To free the battery holder of a camera winder, a fingertip slides a pawl that lies behind the holder's wall. This part joins finger and pawl. Sizes in mm:
- Wall: 1.7 thick, with an upright slot 2.4 wide that runs from 3.5 below to 5.2 above the pawl's middle at rest.
- Pawl: acetal, 3.8 thick, its face 0.15 behind the wall, with an opening 2.3 wide and 5.1 high.
- Travel 1.7 upwards, stopped in the slot at both ends.
- The holder's end is 2.75 from the slot's centre line on one side; a covering starts 9.25 away on the other.
- Spring force about 3 N at full travel.
- The slot should stay covered, and the pawl must never come off.
- 100,000 a year.

I mould the knob in acetal, which slides on the ABS wall without grease. A post 2.2 x 7 mm runs in the slot; its ends meet the slot's ends after 1.7 mm, so it is guide and stop in one. It is 2 mm long through the 1.7 mm wall, which leaves 0.3 mm of play.

Behind the wall it steps down to a tenon 2.2 x 5 mm that fills the pawl's opening. The shoulders of the step set the pawl's distance. The tenon is moulded long and staked with a hot punch into a head 3.4 x 6.2 mm, so no screw or clip can work loose.

The thumb plate is 11 mm high and overlaps the slot by at least 0.3 mm at both ends of travel. It is off centre, 2.3 mm towards the holder's end and 6.5 mm the other way, to stay on the holder and still give the finger 8.8 mm. Three ribs across the stroke give grip.

The model, in CadQuery:

```python
"""Latch knob."""

import cadquery as cq

DEPTH = 42
FAR_WALL = 40.3
PAWL_T = 3.8
POST_W = 2.2
POST_L = 7
PAWL_Y = FAR_WALL - 0.15
KNOB_Y = DEPTH + 0.15
TENON_L, STAKE = POST_L - 2, 0.6  # the staked head stands this far round the tenon, and this high

under = PAWL_Y - KNOB_Y

plate = (
    cq.Workplane("XY", origin=(-2.1, 0, 0))
    .rect(8.8, 11)
    .extrude(1.2)
    .edges("|Z")
    .fillet(1.5)
)
ribs = (
    cq.Workplane("XY", origin=(-2.1, 0, 1.2))
    .rarray(1, 3, 1, 3)
    .rect(6.8, 1)
    .extrude(0.6)
)
post = cq.Workplane("XY").rect(POST_W, POST_L).extrude(under)
tenon = cq.Workplane("XY", origin=(0, 0, under)).rect(POST_W, TENON_L).extrude(-PAWL_T)
head = (
    cq.Workplane("XY", origin=(0, 0, under - PAWL_T))
    .rect(POST_W + 2 * STAKE, TENON_L + 2 * STAKE)
    .extrude(-STAKE)
    .edges("|Z")
    .fillet(STAKE)
)

result = plate.union(ribs).union(post).union(tenon).union(head)
```
